We need the support for one end of an excavator's bucket pin, in the bracket that carries a grapple. Measure along the pin from the bracket's mid-plane. The dipper's end and its side play take the space up to 78 mm, so your inner face stands there. A cheek plate reaches from 86 to 102 mm; its hole will be cut to suit your outside, up to 80 mm across. The pin is 39.75 mm in diameter and ends at 136 mm. An M10 bolt crosses it at 116 mm and must lock it to your part against turning and sliding. The pin enters from the outside.

The worst radial load is 56 kN, when the driver leans on the jaws. Mud and rain get everywhere. The opposite support is welded in the same jig, and both bores must line up. We build 600 of these a year.

The pin has to be carried over more than the cheek's 16 mm and locked outside it. So this is a turned sleeve of S355, which welds readily to the cheek.

It is 52 long, from 78 to 130 mm, and leaves the pin's end 6 proud. The bore is 40, which gives the pin 0.25 of play. The mean pressure is 56,000 / (40 x 50) = 28 MPa; the cheek alone would see about 88 MPa and wear sooner. An outside of 68 leaves a wall of 14 for the weld and the cross hole.

The cross hole is 11 for the M10 bolt, 38 from the inner face. That puts it 14 outside the cheek, so the bolt's head clears the plate, and 14 from the outer end. Chamfers of 1 at both ends of the bore lead the pin in. The bore is finished on the lathe; a dummy pin through both supports lines them up during welding.

The model, in build123d:

```python
"""Bracket collar. z = 0 is its inner face, 78 mm from the bracket's mid-plane, and z runs outward along the pin."""

from math import cos, radians, sin
from build123d import *

CLEAR = {6: 6.6, 8: 9, 10: 11, 12: 13.5, 16: 17.5}
CARRIER_D = 40
HUB_X = 78
HUB_D = 68
COLLAR_LENGTH = 52
CROSS_X = 116


def polar(r, angle, about=(0, 0)):
    return about[0] + r * cos(radians(angle)), about[1] + r * sin(radians(angle))


def radial(angle, r, z=0):
    """A plane at radius r that looks outward, its x level."""
    return Plane(origin=(*polar(r, angle), z), x_dir=(*polar(1, angle + 90), 0), z_dir=(*polar(1, angle), 0))


def half_section(points):
    """Half the section of a round piece, as (radius, z)."""
    with BuildSketch(Plane.XZ) as sketch:
        Polygon(*points, align=None)
    return sketch.sketch


def sleeve_bore(d, length, lead=1):
    """A bore with a lead-in at each end, from the top down."""
    return [(d / 2 + lead, length), (d / 2, length - lead), (d / 2, lead), (d / 2 + lead, 0)]


def hub_outside(length):
    return [(HUB_D / 2 - 1, 0), (HUB_D / 2, 1), (HUB_D / 2, length - 1), (HUB_D / 2 - 1, length)]


with BuildPart() as part:
    revolve(half_section(hub_outside(COLLAR_LENGTH) + sleeve_bore(CARRIER_D, COLLAR_LENGTH)), Axis.Z)
    with Locations(radial(0, 0, CROSS_X - HUB_X)):
        Cylinder(CLEAR[10] / 2, 2 * HUB_D, mode=Mode.SUBTRACT)

result = part.part
```
